- Closes the rear of a tailstock barrel and takes the feed screw's thrust both ways.
- Datum: the barrel's rear face, on the quill's axis.
- Barrel: 246 mm outside, seat 186 mm in diameter and 25 deep, six M8 threads on a 212 circle.
- The screw's 25 mm journal passes through and is turned by hand.
- A thrust bearing 25 x 42 x 11 sits at each end of the cap. The inner one starts 1 mm inside the barrel and faces a spring stack. The outer one ends 81 mm behind the datum, against the handwheel's hub.
- The handwheel's rim, 345 mm across, has its front 95 mm behind the datum. Fingers go round it.
- Thrust: 9 kN preload between the bearings, up to 12 kN backward from the shaft.
- Dusty workshop; make 24 a year.

All the thrust passes through this piece, so both bearing seats belong in one solid part. It is a round part 98 mm long, turned from S235.

A 10 mm spigot centres it in the barrel. Two recesses of 42.1 mm hold the bearings, with 71 mm of steel between their floors to take the preload. The 25.08 mm bore clears the journal.

The flange is 240 mm across and 45 thick, which leaves 50 mm to the handwheel's rim for fingers. Behind it only an 84 mm boss carries on past the outer bearing. Six M8 screws share the 12 kN: 2 kN each, or 55 MPa. Their heads are sunk 10 mm. Paint keeps the outside from rusting.

The outer bearing's recess is 8 mm deep and the bearing 11, so a boss that ended with the recess would leave a 3 mm slit all round between itself and the handwheel hub, open to the dust. The boss therefore runs on by 10 mm, to 88 mm behind the datum, as a collar bored to 49 mm that goes over the 48 mm hub, and the bearing is packed with grease. The collar laps the hub by 7 mm, and still by 3.4 mm when a hot shaft pushes the screw back by 3.6 mm.

CAD program (CadQuery, mm):

```python
"""Tailstock cap."""

import math
import cadquery as cq

BARREL_D = 250
BARREL_REAR = -230
TAIL_CAP_SEAT, TAIL_CAP_CIRCLE, TAIL_CAP_T = 186, 212, 45
FEED_JOURNAL = 25
HANDWHEEL_X = -338
THRUST = (25, 42, 11)  # 51105
CLEAR = {3: 3.4, 4: 4.5, 5: 5.5, 6: 6.6, 8: 9, 10: 11, 12: 13.5, 16: 17.5, 20: 22}


def broken(points, c=0.5):
    """A half section with a lead-in chamfer on every square outside corner."""
    turn = math.copysign(1, sum(a[0] * b[1] - b[0] * a[1] for a, b in zip(points, points[1:] + points[:1])))
    out = []
    for a, p, b in zip(points[-1:] + points[:-1], points, points[1:] + points[:1]):
        u, v = cq.Vector(*a) - cq.Vector(*p), cq.Vector(*b) - cq.Vector(*p)
        square = p[0] > 0 and abs(u.dot(v)) < 1e-6 and min(u.Length, v.Length) > 2.2 * c and turn * v.cross(u).z > 0
        out += [(cq.Vector(*p) + w.normalized() * c).toTuple()[:2] for w in (u, v)] if square else [p]
    return out


BARREL_END_R = BARREL_D / 2 - 2
TAIL_CAP_BOSS = HANDWHEEL_X + 27 - BARREL_REAR + THRUST[2]  # the outer thrust bearing's seat
HUB_COLLAR_BORE, HUB_COLLAR_END = 49, TAIL_CAP_BOSS - 18  # it laps the handwheel's hub, 48 across, by 7 and keeps dust from the bearing
TAIL_CAP = broken([(FEED_JOURNAL / 2 + 0.04, TAIL_CAP_BOSS), (THRUST[1] / 2 + 0.05, TAIL_CAP_BOSS), (THRUST[1] / 2 + 0.05, TAIL_CAP_BOSS - 8), (HUB_COLLAR_BORE / 2, TAIL_CAP_BOSS - 8), (HUB_COLLAR_BORE / 2, HUB_COLLAR_END), (42, HUB_COLLAR_END), (42, -TAIL_CAP_T), (BARREL_END_R - 3, -TAIL_CAP_T),
                   (BARREL_END_R - 3, 0), (TAIL_CAP_SEAT / 2 - 0.03, 0), (TAIL_CAP_SEAT / 2 - 0.03, 10), (THRUST[1] / 2 + 0.05, 10), (THRUST[1] / 2 + 0.05, 1), (FEED_JOURNAL / 2 + 0.04, 1)], 1)


def make_tailstock_cap():
    outer_face = cq.Plane(origin=(0, 0, -TAIL_CAP_T), xDir=(1, 0, 0), normal=(0, 0, -1))
    return (
        cq.Workplane("XZ")
        .polyline(TAIL_CAP)
        .close()
        .revolve(360, (0, 0, 0), (0, 1, 0))
        .copyWorkplane(cq.Workplane(outer_face))
        .polarArray(TAIL_CAP_CIRCLE / 2, 30, 360, 6)
        .cboreHole(CLEAR[8], 14.5, 10, TAIL_CAP_T)
    )


result = make_tailstock_cap()
```
